A circuit breaker's cable lugs are bolted down on flat copper straps. This part lies loose under each strap, takes the M8 bolt from above and must neither turn nor slide out while the terminal is open.

The bolt is tightened to 11 N m, which clamps with 11/(0.2 x 0.008) = 6.9 kN. It is 20 mm long, and washers and strap take up 6.6 mm of that before the lug.

The pocket in the plastic case, measured from the bolt's axis:
- 8 mm deep below the strap, with a 10 mm hole in its floor for the bolt's tip
- 21.3 mm wide
- inner wall at 7.7 mm
- toward the case's end, two lips start at 7.7 mm and leave an opening 16.7 mm wide; they stand 4 mm high from the floor
- the case ends at 9.6 mm

The nut is dropped in from the front before the strap goes on. Indoor air, up to 40 °C around the breaker. We need 1,200,000 a year.

At 1.2 million a year a plain plate is the cheapest nut that fits this pocket: blanked from mild steel, drilled, tapped M8 and zinc plated against rust.

It is 7.7 mm thick, within 0.1 mm either way over the zinc, so the bolt lifts it by 0.2 to 0.4 mm before it clamps. A plate of the pocket's full 8 mm would need no lift, but it leaves nothing for tolerance: one 0.2 mm too thick holds the strap 0.2 mm off its seat. Counting only half of the thread's cylinder, π x 8 x 7.7 / 2 = 97 mm² carries 6.9 kN, or 71 MPa, which mild steel bears easily.

The plate is 21 mm wide in a 21.3 mm pocket. Its straight sides meet the walls after a slight turn and hold it against the tightening torque.

Toward the case's end it narrows from full width to a nose that reaches 9 mm from the bolt's axis. The nose enters the opening between the lips, while the wider shoulders behind it cannot pass. The other end lies 7.5 mm from the axis, 0.2 mm off the inner wall. The nut therefore stays under the bolt hole when the terminal is empty. Corners are rounded to 2.5 mm.

CAD program (build123d, mm):

```python
"""Terminal nut, at its place in the breaker: the bolt's axis runs along y at x = -35, z = 155.
The strap lies on the face at y = -20, and the nose points to the case's end, toward +z."""

from build123d import *

LENGTH = 165
PITCH = 35
STRAP_T = 3
PAD_W = 21
PAD_Z = 23
NOSE_W = 14.5
NOSE_L = 4
BOLT_Y = 72.5
NUT_T = 7.7  # within 0.1 either way over the zinc, in a pocket 8 deep
NUT_IN = 7.5
NUT_OUT = 9


def yz(point):
    return point.real, point.imag


def poles(*ys):
    return [(x, y) for y in ys for x in POLES]


POLES = (-PITCH, 0, PITCH)


def mirrored(half):
    """The corners of a symmetric outline from those of its right half."""
    return half + [(-x, y, r) for x, y, r in reversed(half)]


NUT = mirrored([(PAD_W / 2, -NUT_IN, 2.5), (PAD_W / 2, NUT_OUT - NOSE_L, 2.5), (NOSE_W / 2 - 1, NUT_OUT, 2.5)])
CUT = Mode.SUBTRACT


def plate(corners, t, holes=(), plane=Plane.YZ, mode=Mode.ADD):
    """An outline with rounded corners and (centre, diameter) holes, t thick about the plane."""
    with BuildSketch(plane.offset(-t / 2)) as sketch:
        Polygon(*[corner[:2] for corner in corners], align=None)
        for x, y, r in corners:
            if r:
                fillet(sketch.vertices().sort_by_distance((x, y, 0))[0], r)
        for centre, d in holes:
            with Locations(centre):
                Circle(d / 2, mode=CUT)
    extrude(sketch.sketch, t, dir=plane.z_dir, mode=mode)


def flat(corners, t, holes=(), plane=Plane.YZ):
    with BuildPart() as piece:
        plate(corners, t, holes, plane)
    return piece.part


def make_terminal_nut():
    return flat(NUT, NUT_T, [((0, 0), 8)], Plane.XY)


UPRIGHT = Pos(0, 0, LENGTH / 2) * Rot(90, 0, 0)


def at(x, point, angle=0):
    return UPRIGHT * Pos(x, *yz(point)) * Rot(angle, 0, 0)


def each(places, z, piece, angle=0):
    return [at(x, complex(y, z), angle) * piece for x, y in places]


TERMINALS = poles(BOLT_Y, -BOLT_Y)

result = [*each(TERMINALS, PAD_Z - STRAP_T - NUT_T / 2, make_terminal_nut())[:3]][0]
```
